A drone's folding arm is locked open by hand, outdoors and sometimes in gloves, by a ring that slides over the hinge and takes up all play. With x = 0 where the two hinge halves meet and x pointing outward, the fixed half carries a cone, 37.4 mm across at x = −20 and 35 mm at x = −10. The moving half is 35 mm across, with an M35 × 1.5 thread from x = 8 to a collar face at x = 17, where a 25 mm tube begins. To unlock, the ring must run back 36 mm along that tube. The rotor bends the joint with 17.6 N m at most. Four go on each aircraft, 1,600 a year.

The ring must pull itself onto the cone and stay there under vibration. A 7° taper does that: with friction near 0.2 the surfaces hold up to 11°. At 1,600 a year I mould it in PA6-GF30 with the bore undersize, then turn cone, skirt and thread in one setting, with a 3.15 mm relief behind the thread for the tool. A bore left as moulded could stray by more than the 0.1 mm that the skirt has over the hinge.

It reaches from x = −20 to 21.5. The thread draws the skirt onto the cone, so the nose must never touch the collar first. I leave 1 mm there. The thread must not stop the ring before that either: if it started at x = 8 in the ring, as it does on the moving half, it would jam against the plain 35 mm just as the skirt meets the cone, with no travel left to tighten. So the 35.1 mm skirt bore runs on to x = 10, which gives the thread 2 mm of travel and leaves 4.85 mm of it, about three turns. The nose is bored 25.4 mm to slide on the tube.

The outside is 41 mm with twelve flutes for grip. At the joint, measured at the flute bottoms, the section modulus is about 1,900 mm³, so 17.6 N m gives 9 MPa, little for this nylon.

The part in build123d (millimetres):

```python
"""Lock sleeve."""

import math
from build123d import *

TUBE_D = 25
HINGE_D = 35
LOCK_X = 8  # the moving half's thread starts here
LOCK_ROOM = 2  # the sleeve's own thread starts this much further out, so that it can tighten
RELIEF_W = 3.15
COLLAR_X = 17
SLEEVE_D = 41
SLEEVE_X = (-20, 21.5)
SLEEVE_FLUTES = 12
SKIRT_R, NOSE_FLOOR_X = HINGE_D / 2 + 0.05, COLLAR_X + 1  # the sleeve's nose stays clear of the collar, so its skirt tightens on the fixed half's cone
CONE_X, CONE_R = -10, 18.7  # the cone rises from here to this radius at the sleeve's mouth; at 7 degrees it locks itself
SLEEVE_BORE = [(CONE_R, SLEEVE_X[0]), (SKIRT_R, CONE_X + (SLEEVE_X[0] - CONE_X) * (SKIRT_R - HINGE_D / 2) / (CONE_R - HINGE_D / 2)), (SKIRT_R, LOCK_X + LOCK_ROOM), (HINGE_D / 2, LOCK_X + LOCK_ROOM), (HINGE_D / 2, NOSE_FLOOR_X - RELIEF_W),
               (SKIRT_R + 0.05, NOSE_FLOOR_X - RELIEF_W), (SKIRT_R + 0.05, NOSE_FLOOR_X), (TUBE_D / 2 + 0.2, NOSE_FLOOR_X), (TUBE_D / 2 + 0.2, SLEEVE_X[1])]


def chamfered(profile):
    """The points (radius, height) of a turned profile; a third number chamfers that corner."""
    points = []
    for k, (r, h, *size) in enumerate(profile):
        for other in (profile[k - 1], profile[(k + 1) % len(profile)]) if size else ():
            far = math.hypot(other[0] - r, other[1] - h)
            points.append((r + (other[0] - r) * size[0] / far, h + (other[1] - h) * size[0] / far))
        points += [] if size else [(r, h)]
    return points


def turned(profile, plane=Plane.XY):
    """A profile revolved about the plane's normal."""
    return plane * Solid.revolve(Face(Wire.make_polygon([(r, 0, h) for r, h in chamfered(profile)])), 360, Axis.Z)


def pegs(places, d, start, end, plane=Plane.XY, d_end=None):
    """A cylinder or cone at each place (u, v) of the plane, from one height to another."""
    feet = [Plane(plane.from_local_coords((u, v, start)), x_dir=plane.x_dir, z_dir=plane.z_dir * math.copysign(1, end - start)) for u, v in places]
    return [Solid.make_cone(d / 2, d_end / 2, abs(end - start), foot) if d_end else Solid.make_cylinder(d / 2, abs(end - start), foot) for foot in feet]


ALONG_X = Plane.YZ  # places are (y, z), heights x


def sleeve_skin():
    """The fluted outside, which tapers toward its nose."""
    x0, x1 = SLEEVE_X
    grip = turned([(0, x0), (SLEEVE_D / 2, x0, 0.6), (SLEEVE_D / 2 - 0.5, x1 - 5.5), (SLEEVE_D / 2 - 4, x1), (0, x1)], ALONG_X)
    flutes = [Rot(360 * k / SLEEVE_FLUTES, 0, 0) * pegs([(SLEEVE_D / 2 + 3.5, 0)], 8.6, x0 + 9, x1, ALONG_X, 10.2)[0] for k in range(SLEEVE_FLUTES)]
    return grip.cut(*flutes)


with BuildPart() as sleeve:
    add(sleeve_skin())
    add(turned([(0, SLEEVE_X[0]), *SLEEVE_BORE, (0, SLEEVE_X[1])], ALONG_X), mode=Mode.SUBTRACT)

result = sleeve.part
```
